Under a robot's elbow, a gearbox with its motor drives a toothed belt that rolls the wrist. A plate is wanted between gearbox and casting that also sets the belt's tension.

Origin: the gearbox's axis, with the belt pulling upward.
- Gearbox: 60 mm size, Ø40 spigot 3 long, four M5 threads on Ø52 at 45°.
- Casting: a machined face about 113 wide that ends 38 above the axis. It has four M6 threads, 88 across × 40 high, round a Ø66 opening.
- The plate must slide at least 2 mm up and down while it lies flat on that face.
- The belt pulls with up to 2 kN, 24 mm behind the face, inside the casting.
- The unit rides on the moving arm, in a dry hall.
- Quantity: 200 a year.

The gearbox's screws have their heads on the casting's side, on Ø52. Raised heads would come within about 1 mm of the rim of the Ø66 opening as the plate moves, so I countersink them. That asks for thickness, and 8 mm leaves about 5 under the heads.

The plate is 106 × 72 mm. Its upper edge is 36 above the axis, which leaves the 2 mm of slide. Four upright slots, 6.6 × 12, take the M6 screws.

The belt's 2 kN is held by friction: four M6 at about 9 kN each give 5.4 kN at a coefficient of 0.15. The tilting moment, 2 kN × 24 mm, adds about 0.6 kN to each screw of the loaded pair.

I use 6061-T6 to save weight on the arm. The outline and slots are laser-cut. The Ø40 bore is machined afterwards, because it centres the gearbox. Its 0.5 mm lead-in is on the gearbox's side, where the spigot enters. On the casting's side only 0.4 mm is left between the bore and the countersinks, so a chamfer there would run into them, and the spigot would meet a sharp edge.

CAD program (build123d, mm):

```python
"""A4 motor plate."""

import math
from typing import NamedTuple
from build123d import *

O, X, Y, Z = Vector(0, 0, 0), Vector(1, 0, 0), Vector(0, 1, 0), Vector(0, 0, 1)
LEAD = 0.5  # lead-in chamfer
COARSE = {3: 0.5, 4: 0.7, 5: 0.8, 6: 1, 8: 1.25, 10: 1.5, 12: 1.75, 16: 2}
CLEAR = {3: 3.4, 4: 4.5, 5: 5.5, 6: 6.6, 8: 9, 10: 11, 12: 13.5, 16: 17}


def seat(at, way):
    """The plane through a point that faces the given way."""
    return Plane(at, x_dir=(Y if abs(way.X) > 0.9 else X).project_to_plane(Plane(O, z_dir=way)), z_dir=way)


def put(at, way, turn=0):
    return seat(at, way).location * Rot(0, 0, turn)


def ring(at, way, pcd, angles, start=0):
    """Points on a bolt circle: so many evenly spaced, or at the listed angles."""
    angles = [360 * k / angles for k in range(angles)] if isinstance(angles, int) else angles
    return [seat(at, way).from_local_coords(polar(pcd / 2, start + a)) for a in angles]


def grid(at, way, across, along):
    return [seat(at, way).from_local_coords((u / 2, v / 2)) for u in sorted({-across, across}) for v in sorted({-along, along})]


def oblong(u0, u1, v0, v1, r=0):
    return [(u0, v0, r), (u1, v0, r), (u1, v1, r), (u0, v1, r)]


def bevelled(corners):
    """Corners are (u, v), (u, v, radius) or (u, v, -chamfer); this works the chamfers out."""
    out = []
    for before, p, after in zip([corners[-1], *corners], corners, [*corners[1:], corners[0]]):
        if len(p) > 2 and p[2] < 0:
            out += [tuple(p[i] - (q[i] - p[i]) * p[2] / math.dist(p[:2], q[:2]) for i in (0, 1)) for q in (before, after)]
        else:
            out.append(p)
    return out


def outline(corners, plane=Plane.XY):
    corners = bevelled(corners)
    if sum(p[0] * q[1] - p[1] * q[0] for p, q in zip(corners, corners[1:] + corners[:1])) < 0:
        corners.reverse()
    with BuildSketch(plane) as sketch:
        Polygon(*[p[:2] for p in corners], align=None)
        for p in corners:
            if len(p) > 2 and p[2]:
                fillet(sketch.vertices().sort_by_distance((p[0], p[1], 0))[0], p[2])
    return sketch.sketch


def prism(corners, plane, start, end, taper=0, mode=Mode.ADD):
    face = outline(corners, plane.offset(start)).face()
    extrude(face if end > start else -face, abs(end - start), taper=taper, mode=mode)


def rods(points, way, d, length, mode=Mode.ADD):
    add([Solid.make_cylinder(d / 2, length, seat(p, way)) for p in points], mode=mode)


class Bore(NamedTuple):
    """A round seat with a flat floor and a lead-in; raw is the hole that is there already."""
    at: Vector
    way: Vector
    d: float
    depth: float
    raw: float = 0
    lead: float = LEAD

    def waste(self):
        return Holes([self.at], self.way, self.d, self.depth, sink=self.lead and self.d + 2 * self.lead).waste()


class Holes(NamedTuple):
    """Holes from a face: through, blind, tap, ream, or flat (a flat floor: spot faces and counterbores); sink is a countersink's diameter."""
    at: list
    way: Vector
    d: float
    depth: float
    kind: str = "through"
    pitch: float = 0
    sink: float = 0

    def waste(self):
        r = self.d / 2
        mouth = [(r, 0, r - self.sink / 2), (self.sink / 2, 0, 0)] if self.sink else [(r, 0, 0)]
        hole = Solid.revolve(Face(Wire.make_polygon([O, (0, 0, -self.depth), (r, 0, -self.depth), *mouth])), 360, Axis.Z)
        return [put(p, self.way) * hole for p in self.at]

    def then(self, d, depth, kind="through"):
        """The holes that go on from the floor of these."""
        return Holes([p - self.way * self.depth for p in self.at], self.way, d, depth, kind)

    def places(self, frame, lift=0):
        return [frame * put(p + self.way * lift, self.way) for p in self.at]

    def backs(self, frame):
        """The places of nuts behind these holes."""
        return [frame * put(p - self.way * self.depth, -self.way) for p in self.at]

    def threads(self, male=False):
        return [{"male": male, "d": self.d, "pitch": self.pitch or COARSE[self.d], "from": p, "to": p - self.way * self.depth} for p in self.at]


def machine(features):
    if features:
        add([solid for feature in features for solid in feature.waste()], mode=Mode.SUBTRACT)


CHIN_SCREWS = (88, 40)
GEARBOX_SPIGOT = 40
GEARBOX_PCD = 52
A4_PLATE_OUTLINE, A4_PLATE_T = oblong(-53, 53, -36, 36, 6), 8
A4_PLATE_SINKS = Holes(ring(Z * A4_PLATE_T, Z, GEARBOX_PCD, 4, 45), Z, CLEAR[5], A4_PLATE_T, sink=11.2)
A4_PLATE_SLOTS = [oblong(p.X - 3.3, p.X + 3.3, p.Y - 6, p.Y + 6, 3.2) for p in grid(O, Z, *CHIN_SCREWS)]  # to tighten the belt
A4_PLATE_CUTS = [Bore(O, -Z, GEARBOX_SPIGOT, A4_PLATE_T, 38), A4_PLATE_SINKS]  # the lead-in is on the gearbox's side, z = 0
shape = A4_PLATE_OUTLINE
thickness = A4_PLATE_T
features = A4_PLATE_CUTS
windows = A4_PLATE_SLOTS

with BuildPart() as part:
    if isinstance(shape, list):
        prism(shape, Plane.XY, 0, thickness)
    else:
        rods([O], Z, shape, thickness)
    for window in windows:
        prism(window, Plane.XY, 0, thickness, mode=Mode.SUBTRACT)
    machine(features)

result = part.part
```
